- Fixed ring round a large push button on a box's lid. It takes a 150 N blow; one a year.
- Heights from the lid's top, radii from the button's axis, angles from the rear.
- The lid lies between side walls with inner faces 59 mm from the axis and outer faces at 62. A slope begins 62.5 mm in front.
- Button: skirt 101 mm across, lower edge at 12, pressed to 7 onto four 2 mm rubber pads. Four lips, underside at 35, reach radius 53.2 and should land 0.5 mm after the pads. A central stem guides the button, and a keeper screwed to the stem's foot, in a hole in the lid, holds it against a pull.
- At 0, 90, 180 and 270° it has sprung tongues, 8.5 mm wide, with barbs to radius 51.9. These must snap in, slide and stop it turning. The barbs' backs rise inward at 40° from height 15.2.
- Inside lies a disc 90 mm across, heights 2 to 5, with a 5.4 mm round notch at 157.5°.
- M3 screws: radius 40 at 0, 110 and 250°. Radius 33 stays open.

A blow should reach the side walls, not the middle of the lid. So the flange is 123 mm across: it spans the 118 mm between the walls and rests on both top edges.

It is printed flange down in white PLA. A ring with internal grooves would be slow to machine, and this way only the grooves' short sloped ends are bridged.

The heights follow from the button. The pads lie on a ledge at 5, so their tops are at 7. The rim is at 29.5, which the lips reach after 5.5 mm, half a millimetre behind the pads.

The bore is 102.6 mm, 0.8 mm clear of the skirt. Four grooves, 10.1 mm wide and 1.5 mm deep, guide the tongues and end in a 40° slope that matches the barbs, so a firm pull frees the button once the keeper is unscrewed. With the keeper on, it doesn't come out. The wall keeps 3.2 mm behind them.

Below the ledge the disc drops into a 90.4 mm recess over a 2 mm floor, and a round key fits its notch.

CAD program (OpenSCAD, mm):

```openscad
// Collar.

$fn = 360;

CLEAR_M3 = 3.4;
TRAVEL = 5;
FLANGE_D = 123;
FLANGE_H = 6;
COLLAR_D = 112;
COLLAR_H = 29.5;
DOME_D = 101;
DOME_TOP = 76;
BORE_D = DOME_D + 1.6;  // the stem alone guides the dome, and the skirt runs clear
LEAD_IN = 0.8;
COLLAR_FLOOR = 2;
COLLAR_OPENING = 70;
LEDGE_H = 5;
PAD_T = 2;
SKIRT_Z = LEDGE_H + PAD_T + TRAVEL;
HOOKS = 4;
HOOK_WIDE = 8.5;
BARB = 0.6;
BARB_RAMP = 2.4;
BARB_LAND = 0.8;
CATCH_Z = SKIRT_Z + BARB_RAMP + BARB_LAND;
CATCH_RISE = tan(40);  // the barb's back slopes, so that it lets go
GROOVE_DEEP = 1.5;
GROOVE_PLAY = 0.8;
SEAT_PLAY = 0.2;
CARRIER_D = 90;
KEY_D = 5;
KEY_ANGLE = 157.5;  // clocks the carrier in the collar
BOLT_R = 40;
PILLAR_ANGLES = [110, 250];  // three screws, unevenly spaced, so that carrier, collar and top plate fit one way only
eps = 0.01;

// A piece of the ring that this [radius, height] profile makes, so wide, about the +x axis.
module round_strip(profile, width) {
    intersection() {
        rotate_extrude() polygon(profile);
        translate([0, -width / 2, 0]) cube([FLANGE_D, width, DOME_TOP]);
    }
}

flange = FLANGE_D / 2;
outer = COLLAR_D / 2;
bore = BORE_D / 2;
nest = CARRIER_D / 2 + SEAT_PLAY;
opening = COLLAR_OPENING / 2;
end = CATCH_Z + BARB * CATCH_RISE;  // where a groove's sloped end meets the bore

module groove() {
    round_strip([
        [bore - 1, LEDGE_H],
        [bore + GROOVE_DEEP, LEDGE_H],
        [bore + GROOVE_DEEP, end - GROOVE_DEEP * CATCH_RISE],
        [bore - 1, end + CATCH_RISE]
    ], HOOK_WIDE + 2 * GROOVE_PLAY);
}

module body() {
    rotate_extrude() polygon([
        [opening, 0],
        [flange - LEAD_IN / 2, 0],
        [flange, LEAD_IN / 2],
        [flange, FLANGE_H],
        [outer, FLANGE_H],
        [outer, COLLAR_H],
        [bore + LEAD_IN, COLLAR_H],
        [bore, COLLAR_H - LEAD_IN],
        [bore, LEDGE_H],
        [nest + LEAD_IN / 2, LEDGE_H],
        [nest, LEDGE_H - LEAD_IN / 2],
        [nest, COLLAR_FLOOR],
        [opening, COLLAR_FLOOR]
    ]);
}

module collar() {
    difference() {
        union() {
            body();
            rotate([0, 0, KEY_ANGLE]) translate([nest, 0, 0])
                cylinder(d = KEY_D, h = LEDGE_H);
        }
        // the hooks run in these grooves and centre the dome under their ends
        for (i = [0 : HOOKS - 1])
            rotate([0, 0, i * 360 / HOOKS]) groove();
        for (a = concat(PILLAR_ANGLES, [0]))
            rotate([0, 0, a]) translate([BOLT_R, 0, -eps])
                cylinder(d = CLEAR_M3, h = COLLAR_FLOOR + 2 * eps);
    }
}

collar();
```
